A crank swings one half of a toy's body from side to side by 14.3° each way, about an axis 13 mm from its own. It is driven through a clutch. Heights are in mm from the top of the gear below.

- Shaft: 1.5 across, ends at 7.0, to be gripped.
- Clutch disc: 4.2 bore, top at 1.9; it lifts by 0.6 when it slips. Six pointed dogs, 28° wide at radii 4 to 5.1, rise from it to 6.7 and bring 0.06 N m.
- Spring: 7.4 outside, 6 inside, stands on the disc and needs 5.7 of length.
- Housing, of ABS: 10.8 bore up to 8.8, then a 9.8 bearing hole up to 10.6.
- Fork on the swinging half, of acetal: slot 3.25 wide, from 11.75 to 14.15. It can push with 56 N.

82 rpm, greased; 100,000 a year.

A swing of 14.3° at 13 mm asks for a throw of 13 x sin 14.3° = 3.2 mm. The pin there is 3 mm across and ends at 13.9 mm, inside the fork. With 56 N acting 2.2 mm above its root it bends at 46 MPa; acetal yields at about 65 and slides well in the ABS bearing. In the slot it runs on acetal, a pair that squeaks and wears when dry, so the pin must be greased there.

The 9.6 mm journal runs in the housing's hole, through which the pin, whose outer edge lies at 4.7 mm radius, also passes. A 10.4 mm flange under the hole takes the spring's push and gives it a seat at 7.6 mm.

Six dogs hang from the flange between those of the disc. They are 4.8 mm long, which leaves 0.3 mm when the disc lifts, and they are pointed so that they find the gaps in assembly. A 4 mm stem centres the disc and grips the shaft over 6.8 mm in a 1.45 mm bore.

The part in build123d (millimetres):

```python
"""Crank. Its z = 0 is the spring's seat."""

import math
from build123d import *

DRAFT = 0.6
PLAY = 0.1  # a side, where one moulding is located in another
LEAD_IN = 0.3
DOWEL = 2
PRESS = 0.05
CRANK_R = 3.2
OUTPUT_Z = (47.15, 50)
SPRING_TOP = 57.6
CRANK_FLANGE_TOP = 58.6
CRANK_TOP = 60.5
CRANK_PIN_TOP = 63.9
SHAFT_D = 1.5
SHAFT_Z = (40.3, 57)
CLUTCH_D = 10.4
CLUTCH_STEM = 4
DOGS, DOG_R, DOG_ARC, DOG_LONG = 6, (4, 5.1), 28, 4.8  # they take the torque from the disc to the crank at its rim, so that it lifts freely
CRANK_FLANGE, CRANK_JOURNAL, CRANK_PIN = 10.4, 9.6, 3
GATE_FLAT = 0.25  # on the rims of disc and crank; it keeps the gates' scars off the housing


def sin(degrees):
    return math.sin(math.radians(degrees))


def cos(degrees):
    return math.cos(math.radians(degrees))


def tan(degrees):
    return math.tan(math.radians(degrees))


def polar(radius, degrees):
    return radius * cos(degrees), radius * sin(degrees)


class Peg(BasePartObject):
    """A boss, pin or hole along z: d across at its tip, and wider by its draft toward its root."""

    def __init__(self, d, tip, root, draft=DRAFT, mode=Mode.ADD):
        high, plane = abs(root - tip), Plane((0, 0, tip), x_dir=(1, 0, 0), z_dir=(0, 0, root - tip))
        super().__init__(Solid.make_cone(d / 2, d / 2 + high * tan(draft), high, plane) if draft else Solid.make_cylinder(d / 2, high, plane), mode=mode)


class Rib(BasePartObject):
    """A rib or pocket along z: of this size at its tip, and wider by its draft toward its root."""

    def __init__(self, long, wide, tip, root, draft=DRAFT, mode=Mode.ADD):
        grow = 2 * abs(root - tip) * tan(draft)
        ends = [Wire.make_rect(long + more, wide + more, Plane((0, 0, z))) for more, z in ((0, tip), (grow, root))]
        super().__init__(Solid.make_loft(ends, ruled=True), mode=mode)


def lead_in(d, mouth, way, size=LEAD_IN):
    """Chamfers the mouth of a hole that runs up (1) or down (-1)."""
    return Peg(d, mouth + way * size, mouth, 45, mode=Mode.SUBTRACT)


def dowel(tip, root, d=DOWEL, draft=0):
    """A pin with a chamfered tip, d across at its root."""
    shoulder = tip + math.copysign(LEAD_IN, root - tip)
    d -= 2 * abs(root - shoulder) * tan(draft)
    Peg(d - 2 * LEAD_IN, tip, shoulder, 45)
    return Peg(d, shoulder, root, draft)


def dog(root, way):
    """One that stands up (1) or hangs down (-1); its point finds the gap between two others."""
    tip, long = root + way * DOG_LONG, DOG_LONG
    with BuildPart() as prong:
        with BuildSketch(Plane.XY.offset(root)):
            Polygon(*(polar(DOG_R[k], side * DOG_ARC / 2) for k, side in ((0, -1), (1, -1), (1, 1), (0, 1))), align=None)
        extrude(amount=way * long, taper=DRAFT)
        with BuildSketch(Plane.YZ):
            Polygon((-long, root), (long, root), (PLAY, tip), (-PLAY, tip), align=None)
        extrude(amount=CLUTCH_D, mode=Mode.INTERSECT)
    return prong.part


foot = OUTPUT_Z[1] + 2 * PLAY - SPRING_TOP
with BuildPart() as crank:
    Peg(CRANK_FLANGE, CRANK_FLANGE_TOP - SPRING_TOP, 0, 0)
    with Locations((-CRANK_FLANGE / 2, 0)):
        Rib(2 * GATE_FLAT, CRANK_FLANGE, CRANK_FLANGE_TOP - SPRING_TOP, 0, 0, mode=Mode.SUBTRACT)
    dowel(CRANK_TOP - SPRING_TOP, 0, CRANK_JOURNAL)
    with Locations((CRANK_R, 0)):
        dowel(CRANK_PIN_TOP - SPRING_TOP, 0, CRANK_PIN)
    Peg(CLUTCH_STEM, foot, 0)  # it centres the clutch disc
    chamfer(crank.edges().group_by(Axis.Z)[0], LEAD_IN)
    with PolarLocations(0, DOGS, 180 / DOGS):
        add(dog(0, -1))
    Peg(SHAFT_D - PRESS, SHAFT_Z[1] - SPRING_TOP, foot, 0, mode=Mode.SUBTRACT)  # pressed on until the shaft's end seats
    lead_in(SHAFT_D - PRESS, foot, 1)

result = crank.part
```
